This shaft drives both toothed belts of an indexing conveyor. Positions are along the shaft, from the machine's middle.

- Two belt pulleys, bore 30 mm, keyed: hubs from 242 to 288 mm on each side.
- Two flange bearings, bore 30 mm: inner rings from 314 to 352 mm on each side.
- On the plus side only, a hollow-shaft gearbox, bore 30 mm, keyed: from 368 to 478 mm.
- All keyways suit DIN 6885 keys, 8 × 7 mm.
- Torque 90 Nm, peak 150 Nm, with a start and stop every quarter turn. The gearbox's torque arm adds up to 950 N sideways, at 363 mm. At peak torque each belt pulls with 930 N, at 272 mm on its side; as much again is allowed for its tightening.
- Carrier bars bridge the two belts, so the pulleys' teeth must line up.
- Crumbs and alcohol wipes. 25 a year.

Every neighbour has a 30 mm bore, so a plain bright h9 bar in 304 fits them all without turning. It is sawn to 832 mm: flush with the bearing at one end, 2 mm past the gearbox at the other.

Three closed seats, 36 mm long and 4 mm deep, are centred at −265, +265 and +420 mm. The gearbox key is the one pressed hardest. At 150 Nm it pushes with 10 kN on about 28 × 3.5 mm, or 102 MPa. Torsion, taken on the 26 mm left under a seat, is 43 MPa. The torque arm's force acts 30 mm beyond the bearing's middle and bends the shaft there to 11 MPa.

The belts bend it more. Each loads its pulley with 1.86 kN, 61 mm inside the bearing's middle, which makes 113 Nm at the pulley's seat. In braking the torque arm adds 26 Nm there, so the 26 mm under the seat bend to 81 MPa. Together with the torsion that is 110 MPa, the tightest spot; 304 yields at 190 MPa or more, so the shaft stays straight.

It must also stand fatigue there, as each turn reverses the bending, and each start and stop the torsion. On the full 30 mm these are 53 and 28 MPa. The keyed seat raises them about 2.3 and 1.4 times, which together makes 140 MPa. 304 with a tensile strength of 500 MPa endures about half of that, less a fifth for size and surface: 200 MPa. So it holds, with a margin of 1.4.

All seats are milled in one set-up. One degree between the pulleys would put the two ends of a carrier 1.4 mm out of line.

CAD program (CadQuery, mm):

```python
"""Head shaft."""

import cadquery as cq

SHAFT_D = 30
BELT_X = 272
KEY_X = (7 - BELT_X, BELT_X - 7, 420)

KEY_L, KEY_W, KEY_H, KEY_SEAT = 36, 8, 7, 11  # DIN 6885 A 8 x 7 on a 30 mm shaft
SHAFT_END, HEAD_SHAFT_END = 352, 480


def keyed_shaft(end, keys):
    shaft = cq.Workplane("YZ", origin=(-SHAFT_END, 0, 0)).circle(SHAFT_D / 2).extrude(SHAFT_END + end)
    seats = (
        cq.Workplane("XY", origin=(0, 0, KEY_SEAT))
        .pushPoints([(x, 0) for x in keys])
        .slot2D(KEY_L, KEY_W)
        .extrude(KEY_H)
    )
    return shaft.cut(seats)


def make_head_shaft():
    return keyed_shaft(HEAD_SHAFT_END, KEY_X)


result = make_head_shaft()
```
